- Four thumb keys round a centre key on a toy's remote. Datum: top of the circuit board, on the cluster's axis.
- Switches: four, 8.5 mm from the axis at 0, 90, 180 and 270°; button tops at 3.8 mm, 0.25 mm of travel, 3.2 N.
- Upper shell: windows from radius 5.2 to 11.85 mm, parted by spokes 1.05 mm wide at 45°. The guide's underside is at 12.5 mm, the curved outer face at about 15 to 17.5 mm.
- Fixing points: four 1.4 mm pegs at radius 17.5 mm, on the 45° lines, on bosses that end at 9 mm.
- Centre key: separate and loose, with a flange of radius 4.7 mm whose underside is at 11.1 mm. It must not fall out while the shell is turned over in assembly, and needs its own 0.25 mm of travel.
- The keys should be easy to feel and must not rattle.
- 100,000 a year.

Four loose keys would mean four parts to place and four rattles. One ABS moulding carries them all: a thin frame with an eye on each peg, bonded there, and a leaf from the frame to each key.

The leaves are 2 mm wide, 1 mm thick and about 5 mm long. A press closes 0.15 mm of air and 0.25 mm of switch travel, which tilts the key by about 3°. If the leaf alone bent, that would strain it by about 1% and add about 1 N to the switch's 3.2 N; the frame twists too, so both are less.

The keys run from radius 5.6 to 11.5 mm with 1.8 mm between them, so at rest they clear the window and its spokes by 0.35 to 0.4 mm. Draft adds a little room toward the face, where a tilt moves them most. They stand 1 mm above the shell and follow its curve. They are hollow, which keeps sink marks small, and a 2.2 mm plunger in each reaches its switch. Where the plunger's column and its rib meet the 1.2 mm roof, they are about 2.4 and 1.8 mm thick, so a shallow mark may still show there; a matt texture on the keys makes it hard to see.

A small lip on each key reaches in to radius 3.7 mm, 0.8 mm below the centre key's flange. It catches that key in assembly and leaves its travel free.

CAD program (CadQuery, mm):

```python
"""Key ring. The top of the circuit board lies at z = 27; the keys stand at 45° to x and y."""

import math
import cadquery as cq

DRAFT = 1
WALL = 1  # thickness of the frame and its leaves
SEAM = 34
RIM = (SEAM, -67, 67, 22, 2.4)
UPPER = [RIM, (36, -66, 66, 21.5, 2.4), (38, -63.5, 60, 20.3, 2.4), (40, -59, 46, 18.5, 2.4), (42, -52, 31, 16, 2.4),
         (44, -41, 16, 12, 2.3), (45.3, -26, -5, 6, 2.2)]
KEYS_Y = 18.5
KEY_IN = 5.6
KEY_OUT = 11.5
KEY_GAP = 1.8
KEY_ANGLES = (0, 90, 180, 270)
KEY_PROUD = 1
KEY_PLATE, KEY_FRAME, KEY_PITCH = 35, (16.6, 18.2), 8.5
KEY_RING = cq.Location((0, KEYS_Y, 0), (0, 0, 1), 45)  # the ring's own axes lie in the gaps between its keys
KEY_PEGS = [(17.5, 0), (0, 17.5), (-17.5, 0), (0, -17.5)]
KEY_PEG_D, HUB_UNDER, PLUNGER_D, LEAF_W = 1.6, 39.5, 2.2, 2
KEY_FREE, PLUNGER_GAP = 0.4, 0.15  # a loose key's room to back away from its switch; the air under a key on a leaf
KEY_FLANGE = HUB_UNDER - KEY_FREE - 1
KEY_LIP, KEY_LIP_TOP = 3.7, KEY_FLANGE - 0.8  # the ring's keys reach in so far under the centre key's flange
TACT_H = 3.8
RC_BOARD_T, RC_BOARD_Z = 1.6, 25.4
RC_BOARD_TOP = RC_BOARD_Z + RC_BOARD_T


def lean(height, draft=DRAFT):
    return abs(height) * math.tan(math.radians(draft))


def evenly(rows, count):
    """Rows at even steps, on curves through the given ones that never overshoot them."""
    steps = [math.hypot(b[0] - a[0], max(abs(v - u) for u, v in zip(a[1:], b[1:]))) for a, b in zip(rows, rows[1:])]
    rates = [[(v - u) / h for u, v in zip(a, b)] for a, b, h in zip(rows, rows[1:], steps)]
    slopes = [rates[0], *([2 * p * q / (p + q) if p * q > 0 else 0 for p, q in zip(a, b)] for a, b in zip(rates, rates[1:])), rates[-1]]
    out = []
    for i in range(count):
        s, k = i * sum(steps) / (count - 1), 0
        while k < len(steps) - 1 and s > steps[k]:
            s, k = s - steps[k], k + 1
        t, h = s / steps[k], steps[k]
        out.append([(1 + 2 * t) * (1 - t) ** 2 * a + t * (1 - t) ** 2 * h * p + t * t * (3 - 2 * t) * b + t * t * (t - 1) * h * q
                    for a, b, p, q in zip(rows[k], rows[k + 1], slopes[k], slopes[k + 1])])
    return out


def oval(z, near, far, half, n):
    """A closed outline of the remote at height z."""
    def power(v):
        return math.copysign(abs(v) ** (2 / n), v) if abs(v) > 1e-9 else 0
    fine = [cq.Vector(half * power(math.sin(k * math.pi / 200)), (far + near) / 2 + (far - near) / 2 * power(math.cos(k * math.pi / 200)), z)
            for k in range(401)]
    run = [0]
    for a, b in zip(fine, fine[1:]):
        run.append(run[-1] + math.hypot((b.x - a.x) / half, 2 * (b.y - a.y) / (far - near)))
    points = []
    for k in range(24):
        s = run[-1] * k / 24
        i = max(j for j in range(400) if run[j] <= s)
        points.append(fine[i] + (fine[i + 1] - fine[i]) * ((s - run[i]) / (run[i + 1] - run[i])))
    return cq.Wire.assembleEdges([cq.Edge.makeSpline(points, periodic=True, parameters=list(range(25)))])


def remote_top(raised=0):
    return cq.Solid.makeLoft([oval(z + raised, *rest) for z, *rest in evenly(UPPER, 16)])


def sector(inner, outer, gap):
    """One of the four keys round the centre key, in plan."""
    middle = (gap + outer) / 2
    return (
        cq.Sketch()
        .circle(outer)
        .circle(inner, mode="s")
        .push([(middle, middle)])
        .rect(outer, outer, mode="i")
        .reset()
        .vertices()
        .fillet(0.6)
        .reset()
    )


def make_key_ring():
    """Four hollow keys, each on a leaf from a frame, each with a plunger, and a lip that keeps the centre key from dropping out."""
    slope, to_ring = lean(48 - KEY_PLATE, 0.6), KEY_RING.inverse
    plate = cq.Workplane("XY", origin=(0, 0, KEY_PLATE))
    plunger_spots = plate.polarArray(KEY_PITCH, 45, 360, len(KEY_ANGLES))

    hollows = (
        cq.Workplane("XZ")
        .polyline([(KEY_IN + 1.1, KEY_PLATE), (KEY_OUT - 1.1, KEY_PLATE), (KEY_OUT - 1.3, 48), (KEY_IN + 1.3, 48)])
        .close()
        .revolve(360, (0, 0), (0, 1))
        .intersect(cq.Workplane(obj=remote_top(KEY_PROUD - 1.2).moved(to_ring)))
    )
    for turn in range(0, 180, 45):
        half = (1.6 if turn % 90 else KEY_GAP + 2.2) / 2
        web = (
            cq.Workplane("YZ")
            .polyline([(-half, KEY_PLATE), (half, KEY_PLATE), (half + slope, 48), (-half - slope, 48)])
            .close()
            .extrude(15, both=True)
        )
        hollows = hollows.cut(web.rotate((0, 0, 0), (0, 0, 1), turn))
    core = cq.Solid.makeCone(PLUNGER_D / 2, PLUNGER_D / 2 + slope, 48 - KEY_PLATE)
    hollows = hollows.cut(plunger_spots.eachpoint(lambda loc: core.moved(loc), True))

    foot = sector(KEY_IN, KEY_OUT, KEY_GAP)
    head = sector(KEY_IN + slope, KEY_OUT - slope, KEY_GAP + 2 * slope)
    key = (
        cq.Workplane("XY")
        .placeSketch(foot.moved(cq.Location((0, 0, KEY_PLATE))), head.moved(cq.Location((0, 0, 48))))
        .loft(ruled=True)
    )
    ring = cq.Workplane("XY")
    for angle in KEY_ANGLES:
        ring = ring.union(key.rotate((0, 0, 0), (0, 0, 1), angle))
    ring = ring.intersect(cq.Workplane(obj=remote_top(KEY_PROUD).moved(to_ring))).cut(hollows)

    frame = (
        cq.Workplane("XY", origin=(0, 0, KEY_PLATE))
        .circle(KEY_FRAME[1])
        .circle(KEY_FRAME[0])
        .extrude(WALL)
        .polarArray((KEY_OUT + KEY_FRAME[0]) / 2, 45, 360, len(KEY_ANGLES))
        .rect(KEY_FRAME[0] - KEY_OUT + 1, LEAF_W)
        .extrude(WALL)
        .pushPoints(KEY_PEGS)
        .circle(2)
        .extrude(WALL)
        .pushPoints(KEY_PEGS)
        .circle(KEY_PEG_D / 2)
        .cutThruAll()
    )

    drop = KEY_PLATE - (RC_BOARD_TOP + TACT_H + PLUNGER_GAP)
    plunger = cq.Solid.makeCone(PLUNGER_D / 2, PLUNGER_D / 2 - lean(drop, 0.6), drop, cq.Vector(0, 0, 0), cq.Vector(0, 0, -1))
    plungers = plunger_spots.eachpoint(lambda loc: plunger.moved(loc), True)

    lips = (
        cq.Workplane("XY", origin=(0, 0, KEY_PLATE))
        .polarArray((KEY_IN + 0.6 + KEY_LIP) / 2, 45, 360, len(KEY_ANGLES))
        .rect(KEY_IN + 0.6 - KEY_LIP, 1.2)
        .extrude(KEY_LIP_TOP - KEY_PLATE, taper=DRAFT)
    )
    return ring.union(frame).union(plungers).union(lips)


result = make_key_ring()
```
